In a benchtop centrifuge, this part is the chamber round the rotor. It catches whatever leaks from the tubes and keeps it away from the mains parts outside. A separate steel guard ring contains a burst.

Datum: rotor axis, with z = 0 on the guard ring's top edge.
- Guard ring: radius 181 to 185 mm. The chamber hangs on its top edge.
- Deck seal: presses down on the chamber's rim, out to radius 186 mm. Its free underside is at z = +0.2 mm and needs about 0.8 mm of squeeze.
- Swinging buckets: sweep to a radius of about 169 mm.
- Motor boot: a rubber groove that takes a 1 mm edge round a 124 mm hole, upper face at z = -162 mm.
- Two locating pins and an earth stud are welded underneath, at radii 88 and 115 mm; they need flat metal. Other parts start at z = -166 mm.
- Wiped with water, detergent and 70% ethanol.
- Yearly need: 2,000.

A spill must stay inside, so the wall has no holes at all; the floor's only opening is the 124 mm one that the motor boot closes. I spin the bowl from 1 mm stainless 304, which takes water, detergent and ethanol without a coating. The shape is fully round, so spinning makes it in one piece with no seam to leak.

The inside radius is 175 mm. That leaves about 6 mm to the buckets, and the outside at 176 mm stays 5 mm clear of the guard ring.

The rim turns outwards to radius 187 mm and rests on the ring. The bend under it has a 4 mm radius and ends at 180 mm, so the flat part already covers the ring's inner edge at 181 mm. The rim's 1 mm thickness gives the seal its 0.8 mm squeeze.

Wall and floor meet in a 25 mm inside radius, which a cloth can follow and the spinning roller can form. The floor stays flat out to radius 150 mm, enough for the pins and the stud.

The model, in OpenSCAD:

```openscad
// Bowl. z = 0 is the floor's upper face, 162 mm below the guard ring's top edge.

$fn = 360;

DECK = 275;
SKIN_T = 1.5;
BOWL_R = 175;
BOWL_T = 1;
BOWL_FLOOR = 108;
BOWL_CORNER = 25;
BOWL_LIP_R = 4;
BOWL_RIM_R = 187;
BOWL_HOLE_R = 62;
SEAL_T = 2.5;
BOWL_TOP = DECK - SKIN_T - SEAL_T;

ARC_STEPS = 32;

function arc(c, r, from, to) = [
    for (i = [0 : ARC_STEPS])
        let (a = from + (to - from) * i / ARC_STEPS)
            c + r * [cos(a), sin(a)]
];

function reverse(points) = [for (i = [len(points) - 1 : -1 : 0]) points[i]];

// Line from the rim to the motor boot's hole, t outside the bowl's inner face
function bowl_line(t = 0) =
    let (
        rim = BOWL_TOP - BOWL_FLOOR,
        lip = BOWL_LIP_R + BOWL_T
    )
    concat(
        [[BOWL_RIM_R, rim - t]],
        arc([BOWL_R + lip, rim - lip], lip - t, 90, 180),
        arc([BOWL_R - BOWL_CORNER, BOWL_CORNER], BOWL_CORNER + t, 0, -90),
        [[BOWL_HOLE_R, -t]]
    );

module wall() {
    rotate_extrude()
        polygon(concat(bowl_line(), reverse(bowl_line(BOWL_T))));
}

wall();
```
